A folding drone arm is held open or folded by a spring-loaded pin that the user pushes up with a fingertip.

Datum: top face of the frame plate, z = 0, on the pin's axis.

- The plate is 1.5 mm thick. It has a 6.5 mm hole at each end position, joined by a slot 3.3 mm wide. Each hole's centre lies 0.11 mm past the place where the pin stands when the arm meets its stop.
- The arm's hinge piece carries the pin in a 7.5 mm blind bore that ends at z = 16. It swings over the plate with the pin lifted.
- Lift to release: 3 mm.
- The spring lies between pin and bore end: 5.2 mm outside, 0.5 mm stainless wire, 7 active coils, 16 mm free. It should press with about 3 N when locked.
- Side load between plate and hinge piece: 390 N.
- Wet grass and grit; frequent use.
- Yearly need: 400.

Three diameters do three jobs. A 6.2 mm collar, 2 mm long, enters the plate's hole with 0.15 mm to spare all round and locks the arm. Toward the slot it can move 0.17 mm from the hole's centre before it meets a corner of the slot's mouth. The hole's offset takes up 0.11 mm of that, so the pin drops while the arm is pressed against its stop, and 0.06 mm of play is left there, besides 0.03 mm in the bore. Its 0.5 mm lead-in starts below the plate, so the full diameter bears on all 1.5 mm. Shear is 390 N / 30 mm² = 13 MPa. The 3 mm stem fits the slot, so the arm can swing once the collar is lifted 1 mm clear of the plate. It reaches 10.5 mm below the plate for the finger.

The body is 7.44 mm across and 13 mm long. It rests on the plate and leaves exactly 3 mm of lift. A cup, 5.7 mm wide with its floor at z = 4, houses the spring at 12 mm. At 0.75 N/mm that gives 3 N locked and about 5 N lifted.

The pin is turned from 420 stainless, which resists rust and can be hardened against wear from the plate's edge. Collar and body are then ground.

CAD program (build123d, mm):

```python
"""Lock pin. Its collar locks the arm; pushed up by the stem, the stem runs in the plate's slot. z = 0 rests on the lower plate."""

from build123d import *

EDGE = 0.3  # lead-in chamfers
LOCK_BORE = 7.5
LOCK_PLAY = 0.06
LOCK_COLLAR = 6.2
LOCK_LEAD = 0.5
LOCK_STEM, LOCK_STEM_L, LOCK_COLLAR_L, LOCK_TOP, LOCK_CUP, LOCK_FLOOR = 3, 12, 2, 13, 5.7, 4


def half_section(points):
    """A turned piece's half section through (radius, z) points."""
    return Plane.XZ * Face(Wire.make_polygon(points))


stem, collar, body, cup = LOCK_STEM / 2, LOCK_COLLAR / 2, (LOCK_BORE - LOCK_PLAY) / 2, LOCK_CUP / 2
with BuildPart() as piece:
    revolve(half_section([
        (0, -LOCK_STEM_L), (stem - 0.5, -LOCK_STEM_L), (stem, 0.5 - LOCK_STEM_L), (stem, -LOCK_COLLAR_L), (collar - LOCK_LEAD, -LOCK_COLLAR_L),
        (collar, LOCK_LEAD - LOCK_COLLAR_L), (collar, 0), (body, 0), (body, LOCK_TOP - 2 * EDGE), (body - EDGE, LOCK_TOP), (cup, LOCK_TOP),
        (cup, LOCK_FLOOR), (0, LOCK_FLOOR)]), Axis.Z)

result = piece.part
```
